- Needed: the nail file of a pocket clipper, which smooths the cut nail and cleans under it. 500,000 a year, cheap, used wet.
- It turns on a hollow rivet with a 4.8 mm shank; take the rivet's axis as datum.
- Below it is the clipper's upper jaw, 13 mm wide at the rivet. The jaw is flat to 17.4 mm from the axis, then rises at 4.8°.
- Above it is the rivet's 6.2 mm rim, fixed 0.72 mm over the jaw.
- Stored, it points along the jaw and must end within 57 mm of the axis, to stay clear of the thumb lever when that is pressed.
- It swings all the way round with no stop, and must stay at any angle by itself, with a drag of about 2 N at its far end.

With no stop or catch, friction at the eye has to hold the blade. I bow the eye 0.2 mm, so that 0.6 mm strip stands 0.8 mm high under a rim set at 0.72 mm. The 0.08 mm of squeeze should give about 90 N, to be confirmed by test. The strip is also thin enough to bend up over the rising jaw.

It is stainless 420, pierced, blanked and coined, then hardened. The eye is 9 mm across with a 5 mm hole, which leaves a 2 mm web.

Two crossed rows of 40 grooves, 0.8 mm apart along the blade, make the teeth. They are only 0.12 and 0.10 mm deep, so most of the strip's thickness stays.

Past 45 mm the blade narrows from 7.2 mm into a hooked point near 55 mm. The point is thinned from below to 0.3 mm to get under a nail, and rounded 0.25 mm so that it doesn't stab.

The part in FreeCAD (millimetres):

```python
"""File."""

from math import radians, sin, sqrt

import FreeCAD as App
import Part
from FreeCAD import Vector

RIVET_HOLE = 5
FILE_SHEET = 0.6
FILE_EYE = 9
FILE_LENGTH = 55
SHOULDER_X, SHOULDER_WIDTH, HOOK_RADIUS = 45, 7.2, 9.5
POINT_Y, POINT_ROUND, POINT_THICK = 0.1, 0.25, 0.3
TEETH_X, TEETH, TOOTH_PITCH, TOOTH_ANGLE = 12, 40, 0.8, 60
GROOVE_WIDTH, GROOVE_DEPTHS = 0.25, (0.12, 0.1)  # overcut and upcut, depths
BOW = 0.2


def minor_arc(center, radius, start, end):
    middle = center + (start + end - center * 2).normalize() * radius
    return Part.Arc(start, middle, end).toShape()


def file_outline():
    eye, shoulder, point = FILE_EYE / 2, SHOULDER_WIDTH / 2, Vector(FILE_LENGTH, POINT_Y, 0)
    eye_top, eye_bottom = Vector(0, eye, 0), Vector(0, -eye, 0)
    lower, upper = Vector(SHOULDER_X, -shoulder, 0), Vector(SHOULDER_X, shoulder, 0)
    up = Vector(0, 0, 1)

    # the belly runs on tangent from the lower edge to the point
    normal = up.cross(lower - eye_bottom).normalize()
    chord = point - lower
    belly_radius = chord.dot(chord) / (2 * chord.dot(normal))
    belly_center = lower + normal * belly_radius

    # the hook is hollow, its centre lies above the file
    chord = upper - point
    rise = sqrt(HOOK_RADIUS**2 - chord.dot(chord) / 4)
    hook_center = (point + upper) * 0.5 + chord.cross(up).normalize() * rise

    # the round at the point touches the belly from inside and the hook from outside
    inner, outer = belly_radius - POINT_ROUND, HOOK_RADIUS + POINT_ROUND
    span = hook_center - belly_center
    distance = span.Length
    along = (inner**2 - outer**2 + distance**2) / (2 * distance)
    across = sqrt(inner**2 - along**2)
    round_center = (
        belly_center
        + span * (along / distance)
        + span.cross(up) * (across / distance)
    )
    belly_end = belly_center + (round_center - belly_center) * (belly_radius / inner)
    hook_start = hook_center + (round_center - hook_center) * (HOOK_RADIUS / outer)

    return Part.Face(
        Part.Wire(
            [
                Part.Arc(eye_top, Vector(-eye, 0, 0), eye_bottom).toShape(),
                Part.LineSegment(eye_bottom, lower).toShape(),
                minor_arc(belly_center, belly_radius, lower, belly_end),
                minor_arc(round_center, POINT_ROUND, belly_end, hook_start),
                minor_arc(hook_center, HOOK_RADIUS, hook_start, upper),
                Part.LineSegment(upper, eye_top).toShape(),
            ]
        )
    )


def file_cuts():
    """What the coining die sinks: a wedge that thins the point from below, and two crossed rows of vee grooves."""
    y = -FILE_EYE / 2
    profile = Part.makePolygon(
        [
            Vector(SHOULDER_X, y, 0),
            Vector(FILE_LENGTH + 1, y, 0),
            Vector(FILE_LENGTH, y, FILE_SHEET - POINT_THICK),
            Vector(SHOULDER_X, y, 0),
        ]
    )
    cuts = [Part.Face(profile).extrude(Vector(0, FILE_EYE, 0))]
    reach = FILE_EYE / 2 / sin(radians(TOOTH_ANGLE)) + GROOVE_WIDTH
    for side, depth in zip((1, -1), GROOVE_DEPTHS):
        profile = Part.makePolygon(
            [
                Vector(-reach, 0, -depth),
                Vector(-reach, GROOVE_WIDTH, depth),
                Vector(-reach, -GROOVE_WIDTH, depth),
                Vector(-reach, 0, -depth),
            ]
        )
        groove = Part.Face(profile).extrude(Vector(2 * reach, 0, 0))
        groove = groove.rotated(Vector(0, 0, 0), Vector(0, 0, 1), side * TOOTH_ANGLE)
        cuts.append(
            Part.makeCompound(
                [groove.translated(Vector(TEETH_X + k * TOOTH_PITCH, 0, FILE_SHEET)) for k in range(TEETH)]
            )
        )
    return cuts


def file_form():
    """The strip, flat but for the bow across the eye."""
    eye = FILE_EYE / 2
    y = -FILE_EYE
    bottom = Part.Arc(Vector(-eye, y, 0), Vector(0, y, BOW), Vector(eye, y, 0)).toShape()
    front = Part.makePolygon(
        [
            Vector(eye, y, 0),
            Vector(FILE_LENGTH, y, 0),
            Vector(FILE_LENGTH, y, FILE_SHEET),
            Vector(eye, y, FILE_SHEET),
        ]
    )
    top = Part.Arc(
        Vector(eye, y, FILE_SHEET), Vector(0, y, FILE_SHEET + BOW), Vector(-eye, y, FILE_SHEET)
    ).toShape()
    back = Part.makePolygon(
        [
            Vector(-eye, y, FILE_SHEET),
            Vector(-eye - 1, y, FILE_SHEET),
            Vector(-eye - 1, y, 0),
            Vector(-eye, y, 0),
        ]
    )
    profile = Part.Wire([bottom] + front.Edges + [top] + back.Edges)
    return Part.Face(profile).extrude(Vector(0, 2 * FILE_EYE, 0))


blank = file_outline().extrude(Vector(0, 0, FILE_SHEET + 2 * BOW))
blank = blank.cut(Part.makeCylinder(RIVET_HOLE / 2, FILE_SHEET + 2 * BOW))
file = file_form().common(blank)
for cut in file_cuts():
    file = file.cut(cut)

result = file
Part.show(result)
```
